Five small push keys on a driver's front panel need caps, 15,000 a year in all.

Measure from the front of the circuit board. The switch body ends at 3.4 mm. Its round plunger is 3.5 mm across, ends at 7 mm and moves 0.3 mm when pressed. The panel's back is at 8 mm and its front at 9.2 mm, with a 6.6 mm hole over each switch. The keys are 10.3 mm apart.

A finger must be able to press the cap fully, yet it should hardly stand out. It must not fall out of the panel if it works loose. Caps are fitted by hand before the board goes behind the panel, and the part sits inside a mains-powered case.

To be pressed fully, the cap must still stand proud after its 0.3 mm of travel. It is 5 mm high and sits 2.2 mm down on the plunger, so its top is at 9.8 mm: 0.6 mm out at rest and 0.3 mm when pressed.

It is moulded in flame-retardant ABS, which has enough give for a press fit. The bore is 3.7 mm, with a small lead-in. Three lengthwise ribs in it, 0.2 mm wide, reach in to 3.44 mm and grip the 3.5 mm plunger, so it needs no glue. A plain 3.44 mm bore is too tight for a thumb. With 2 mm of wall all round, its 0.06 mm of squeeze presses with about 15 MPa on 21 mm², which at a friction of 0.25 takes some 80 N to push on; small push switches commonly bear only 30 to 50 N. The ribs yield at about 60 MPa on 1.1 mm² in all, so the cap goes on with about 17 N.

A brim 7.6 mm across stays behind the 6.6 mm hole and keeps a loose cap captive. Its top lies 0.8 mm behind the panel, so it doesn't rub. Its underside is 1.4 mm above the switch body, more than the travel.

The button is about 5.8 mm across, 0.4 mm clear in the hole, with slight draft and a rounded edge.

The model, in OpenSCAD:

```openscad
// Key cap. z = 0 is its open end, 4.8 mm in front of the circuit board; z points out through the panel.

$fn = 96;
eps = 0.01;

KEY_D = 5.8;
PLUNGER_D = 3.5;

KEY_SKIRT = 2.2;
KEY_BRIM = 2.4;  // the brim keeps the cap captive behind the panel
KEY_H = 5;
KEY_BORE_D = 3.7;
KEY_RIBS = 3;  // only the ribs squeeze the plunger, so that a thumb can push the cap on
KEY_RIB_W = 0.2;

r = KEY_D / 2;
bore = (PLUNGER_D - 0.06) / 2;  // the bore as far in as its ribs reach
lead_in = 0.3;
brim_w = 0.9;
taper = 0.07;
round_r = 0.6;

// A half section (radius, z) to revolve.
module section() {
    slope = atan(taper / (KEY_H - KEY_BRIM));
    round_x = r + round_r * tan(slope) - round_r / cos(slope);
    steps = 24;
    polygon(concat(
        [[0, 0], [r + brim_w, 0], [r + brim_w, KEY_BRIM], [r + taper, KEY_BRIM]],
        [for (i = [0 : steps])
            let (a = slope + (90 - slope) * i / steps)
            [round_x + round_r * cos(a), KEY_H - round_r + round_r * sin(a)]],
        [[0, KEY_H]]
    ));
}

module bore_outline() {
    circle(bore);
    // opened between the ribs, which keep their lead-in
    difference() {
        circle(d = KEY_BORE_D);
        for (i = [0 : KEY_RIBS - 1])
            rotate(i * 360 / KEY_RIBS)
                translate([0, -KEY_RIB_W / 2])
                    square([KEY_BORE_D, KEY_RIB_W]);
    }
}

difference() {
    rotate_extrude() section();
    translate([0, 0, -eps])
        linear_extrude(KEY_SKIRT + eps) bore_outline();
    translate([0, 0, -eps])
        cylinder(h = lead_in + 2 * eps, r1 = bore + lead_in + eps, r2 = bore - eps);
}
```
